Close off the end of a bearing housing on a robot's turret: grease stays in, paper dust stays out, and a fitter can regrease through your part. It carries no bearing load.

Taking the housing's Ø172 end face as zero, outward positive:

- the bearing bore is Ø124.93, and the outer ring starts at −4 mm;
- a Ø105 slotted nut stands out to 11 mm, and the Ø80 shaft end to 13 mm; both rock up to 22° either way with the shaft;
- six M8 threads lie on Ø150;
- the grease nipple has an M8 thread and should feed the space in front of the bearing.

The part is painted with the robot and gets handled at service. Annual need: 200.

A shallow turned cup does this. It is made of C45 from a sawn blank, drilled in a jig, then tumbled, so that no sharp edge meets a hand, and painted.

A spigot of Ø124.8 +0/−0.1 enters the bearing bore by 3 mm. It centres the cap and ends 1 mm short of the outer ring, so the cap can't load the bearing. Its play in the Ø124.93 bore is 0.13 to 0.23 mm, which still centres the cap closely enough for the 3.5 mm round the nut. A spigot of Ø124.92 would have only 0.01 mm, and even IT6 at this diameter is 0.025 mm, so some caps wouldn't go in.

Inside, the hollow is Ø112, which leaves 3.5 mm round the nut. Its ceiling is at 14 mm, 1 mm beyond the shaft's end. The crown over it is 8 mm thick, enough for the nipple's M8 thread. That hole sits 46 mm off centre, over the nut's face rather than the shaft's end.

The flange matches the housing at Ø172 and is 10 mm thick. The crown starts at Ø130 and leaves 3.5 mm beside the M8 screw heads.

The part in CadQuery (millimetres):

```python
"""Trunnion cap."""

import cadquery as cq

LEAD = 1  # lead-in of seats and spigots
SLIP = 0.1  # off the spigot's radius, from the bearing's nominal Ø125; the bore itself is 0.07 under that
CLEAR = {3: 3.4, 4: 4.5, 5: 5.5, 6: 6.6, 8: 9, 10: 11, 12: 13.5, 16: 17.5, 20: 24}
TRUNNION_BOSS_R = 88
BEARINGS = {"6002": (15, 32, 9), "6804": (20, 32, 7), "6808": (40, 52, 7), "6008": (40, 68, 15), "6911": (55, 80, 13), "6011": (55, 90, 18), "6012": (60, 95, 18), "32016": (80, 125, 29)}

CAP_SCREWS = (75, 90, 360, 6)  # radius, start, angle, count

CAP_RIM, CAP_HIGH = 10, 22
CAP_R = TRUNNION_BOSS_R - 2
SPIGOT_R = BEARINGS["32016"][1] / 2 - SLIP
CAP_PROFILE = [
    (0, CAP_HIGH - 8),
    (56, CAP_HIGH - 8),
    (56, -3),
    (SPIGOT_R - LEAD, -3),
    (SPIGOT_R, -3 + LEAD),
    (SPIGOT_R, 0),
    (CAP_R, 0),
    (CAP_R, CAP_RIM - LEAD),
    (CAP_R - LEAD, CAP_RIM),
    (65, CAP_RIM),
    (62, CAP_HIGH),
    (0, CAP_HIGH),
]

result = cq.Workplane("XZ").polyline(CAP_PROFILE).close().revolve(360, (0, 0), (0, 1))

# screws
result = (
    result.copyWorkplane(cq.Workplane("XY", origin=(0, 0, CAP_RIM)))
    .polarArray(*CAP_SCREWS)
    .hole(CLEAR[8], CAP_RIM)
)

# grease
result = (
    result.copyWorkplane(cq.Workplane("XY", origin=(0, 0, CAP_HIGH)))
    .pushPoints([(0, 46)])
    .hole(8, 8)
)
```
